A steel tube, 76.1 mm across with a wall of 3.2 mm, stands square on a round plate 8 mm thick and forms the polar shaft of a sky survey mount. A bearing 116 mm behind the plate holds the tube's far end with about 1,100 N, so the joint sees some 130 N m, in a direction that turns with the shaft. Stiffeners are wanted at four places round the tube, 90° apart. Between them the plate has large windows, and M8 threads lie 10 mm to one side of two of the four lines. A flange of 100 mm diameter begins 89 mm from the plate, and the plate is free out to a radius of 160 mm. Sixteen are needed a year.

The tube itself is strong enough: 130 N m bends it with about 10 MPa. The weak place is the thin plate, which would take the whole moment on a 76 mm circle between its windows. Each gusset carries the load outward along the solid spokes, to a radius of 138 mm.

It is a triangle laser-cut from 4 mm S235, 100 mm along the plate and 75 mm up the tube, which leaves 14 mm to the flange for the welding torch. The 4 mm thickness also leaves about 4 mm between its side and the M8 threads.

The inner corner is cut off by 8 mm, to pass over the weld between tube and plate. The two tips end in 8 mm flats, because a sharp point would burn away in welding. All four are the same and are painted with the shaft.

The part in FreeCAD (millimetres):

```python
"""Gusset."""

import FreeCAD as App
import Part
from FreeCAD import Vector

GUSSET_T, GUSSET_H, GUSSET_L, GUSSET_NIB = 4, 100, 75, 8


def outline(points, z=0):
    """A closed outline."""
    corners = [Vector(x, y, z) for x, y in points]
    return Part.Face(Part.makePolygon(corners + corners[:1]))


def prism(points, z0, z1):
    return outline(points, z0).extrude(Vector(0, 0, z1 - z0))


def make_gusset():
    return prism([(GUSSET_NIB, 0), (GUSSET_H, 0), (GUSSET_H, GUSSET_NIB), (GUSSET_NIB, GUSSET_L), (0, GUSSET_L), (0, GUSSET_NIB)], 0, GUSSET_T)


result = make_gusset()
Part.show(result)
```
